In a small servo gripper, 20,000 of these a year pull the jaws shut, each joining a crank disc to a jaw pivot 16.7 mm away with up to 42 N at servo stall. Taking heights from the jaw's tail, the jaw's pin is 3.6 mm thick up to 1.8 mm and then a 2.8 mm neck up to 3.0 mm, where its head is formed; the disc's underside lies at 3.2 mm, and the disc is 2.6 mm thick with a 3.8 mm counterbore, 1.7 mm deep, below a 3.1 mm hole. When the jaws are shut, the disc's hub, 4.7 mm in radius, has its centre 8.3 mm along the line from crank pivot to jaw pivot and 4.2 mm to one side, and the joints mustn't come apart in pupils' hands.

A straight bar would run through the hub, since the line of the pivots passes only 4.2 mm from its centre. The shank therefore leaves the crank pivot at 28 degrees to that line and hooks back to the jaw's pin, clearing the hub by about 0.8 mm. Off-line pull bends it: at the narrow section, 5.0 x 2.8 mm and 3.7 mm off the line, 42 N gives about 16 MPa nominal, against ABS's yield of about 42.

The crank pin is moulded on, 3.6 mm thick with a 2.8 mm neck, and heat-staked to a 3.8 mm head that catches the disc by 0.35 mm all round. A 0.2 mm collar keeps the disc off the shank. The 6 mm eye has a 3.8 mm counterbore and a 3.1 mm neck hole. It is injection moulded with a straight pull, parted at half thickness.

CAD program (CadQuery, mm):

```python
"""Link. z = 0 is its underside, 0.1 above the jaw's tail, on the crank pivot's axis; x runs along the shank.

JAW_TOP, LINK_Z and CRANK_PIN_TOP count from a level 2.5 below the jaw's tail.
"""

from math import cos, pi, radians, sin, tan
import cadquery as cq

DRAFT = 0.5  # degrees, only the default of lean(): the link's short walls and bores are straight
PLAY = 0.2  # of pivots and guides
LIFT = 0.1  # between faces that lie on each other
EDGE = 0.4  # radius of rounded edges
LEAD_IN = 0.3
SEAM_WIDTH, SEAM_DEPTH = 0.25, 0.1  # of the lines and steps that the tools leave
LINK = 16.7
PIN_HOLE, NECK_HOLE, NECK_LENGTH = 3.8, 3.1, 0.9
PIN, NECK = PIN_HOLE - PLAY, NECK_HOLE - 1.5 * PLAY  # the neck runs free, so that the load stays near the root
GUSSET = 0.2  # at a pin's root
STUD = 2.4  # as moulded
PIN_HEAD, PIN_CROWN = 3.8, 3.3  # catches by 0.35 all round; staked, as ABS can't snap over so much
JAW_TOP = 2.5
LINK_Z = JAW_TOP + LIFT
LINK_THICK, SHANK = 2.8, 6
EYE = 6
WAIST_LEAN = 11  # the shank narrows on its inner side, where it wraps round the hub
HOOK_ANGLE = 28  # between the shank and the line of the pivots
HOOK_OUTER_LEAN, HOOK_OUTER_RADIUS = 8, 6.5
HOOK_INNER_LEAN, HOOK_INNER_RADIUS = 17, 4.8
LINK_SEAM = (6.1, 0.8)  # corner of the step round the crank pin
COLLAR, COLLAR_HEIGHT = 5, 0.2  # keeps the disc off the shank
CRANK_PIN_TOP = 10.2
DISC_THICK = 2.6


def lean(length, angle=DRAFT):
    return length * tan(radians(angle))


def polar(radius, angle):
    return radius * cos(radians(angle)), radius * sin(radians(angle))


def turned(points):
    """The solid that a profile of (radius, z) points sweeps round the z axis."""
    return cq.Workplane("XZ").polyline(points).close().revolve(360, (0, 0), (0, 1))


def pivot_pin(length, height, staked):
    """A pin on z = 0 for a piece that is length thick: gusset, bearing, neck, and the head or the stud that it is staked from."""
    shoulder, neck_top = length - NECK_LENGTH - LIFT, length + 2 * LIFT
    head = turned([(0, neck_top), (PIN_HEAD / 2, neck_top), (PIN_CROWN / 2, height), (0, height)]).cut(
        cq.Workplane(origin=(0, 0, height)).box(PIN_HEAD, SEAM_WIDTH, 2 * SEAM_DEPTH)
    )
    pin = turned([(0, -PLAY), (PIN / 2 + GUSSET + PLAY, -PLAY), (PIN / 2, GUSSET), (PIN / 2, shoulder), (NECK / 2, shoulder), (NECK / 2, neck_top), (0, neck_top)])
    if staked:
        return pin.union(head)
    stud_height = head.val().Volume() / (pi * (STUD / 2) ** 2)
    return pin.union(cq.Workplane(origin=(0, 0, neck_top)).circle(STUD / 2).extrude(stud_height))


def pivot_hole(length):
    """What a pivot pin needs cut from a piece that stands on z = 0: lead-in, counterbore, and the hole for the neck."""
    floor = length - NECK_LENGTH
    return turned([(0, 0), (PIN_HOLE / 2 + LEAD_IN, 0), (PIN_HOLE / 2, LEAD_IN), (PIN_HOLE / 2, floor), (NECK_HOLE / 2, floor), (NECK_HOLE / 2, length), (0, length)])


staked = True

eye, half = cq.Vector(*polar(LINK, HOOK_ANGLE)), SHANK / 2
eye_outer = eye + cq.Vector(*polar(EYE / 2, -HOOK_OUTER_LEAN))
eye_inner = eye - cq.Vector(*polar(EYE / 2, -HOOK_INNER_LEAN))
outer_corner = (eye_outer.x - lean(eye_outer.y + half, HOOK_OUTER_LEAN), -half)
waist = cq.Vector(*polar(half, 90 - WAIST_LEAN))
# the inner corner is where the shank's inner side meets the hook's
along_shank = cq.Vector(*polar(1, -WAIST_LEAN))
along_hook = cq.Vector(*polar(1, 90 - HOOK_INNER_LEAN))
reach = (eye_inner - waist).cross(along_hook).z / along_shank.cross(along_hook).z
inner_corner = waist + along_shank * reach
seat = LINK_THICK + COLLAR_HEIGHT

link = (
    cq.Workplane()
    .moveTo(0, -half)
    .lineTo(*outer_corner)
    .lineTo(eye_outer.x, eye_outer.y)
    .threePointArc((eye.x, eye.y + EYE / 2), (eye_inner.x, eye_inner.y))
    .lineTo(inner_corner.x, inner_corner.y)
    .lineTo(waist.x, waist.y)
    .threePointArc((-half, 0), (0, -half))
    .close()
    .extrude(LINK_THICK)
)
link = link.edges(cq.selectors.NearestToPointSelector((*outer_corner, LINK_THICK / 2))).fillet(HOOK_OUTER_RADIUS)
link = link.edges(cq.selectors.NearestToPointSelector((inner_corner.x, inner_corner.y, LINK_THICK / 2))).fillet(HOOK_INNER_RADIUS)
link = link.faces("|Z").edges().fillet(EDGE)

link = link.cut(pivot_hole(LINK_THICK).translate(eye))
link = link.cut(
    cq.Workplane(origin=(LINK_SEAM[0] - LINK, LINK_SEAM[1] - SHANK, LINK_THICK - SEAM_DEPTH))
    .box(LINK, SHANK, SEAM_DEPTH, centered=False)
)
link = link.union(
    cq.Workplane(origin=(0, 0, LINK_THICK - EDGE)).circle(COLLAR / 2).extrude(COLLAR_HEIGHT + EDGE)
)
link = link.union(pivot_pin(DISC_THICK, CRANK_PIN_TOP - LINK_Z - seat, staked).translate((0, 0, seat)))

result = link
```
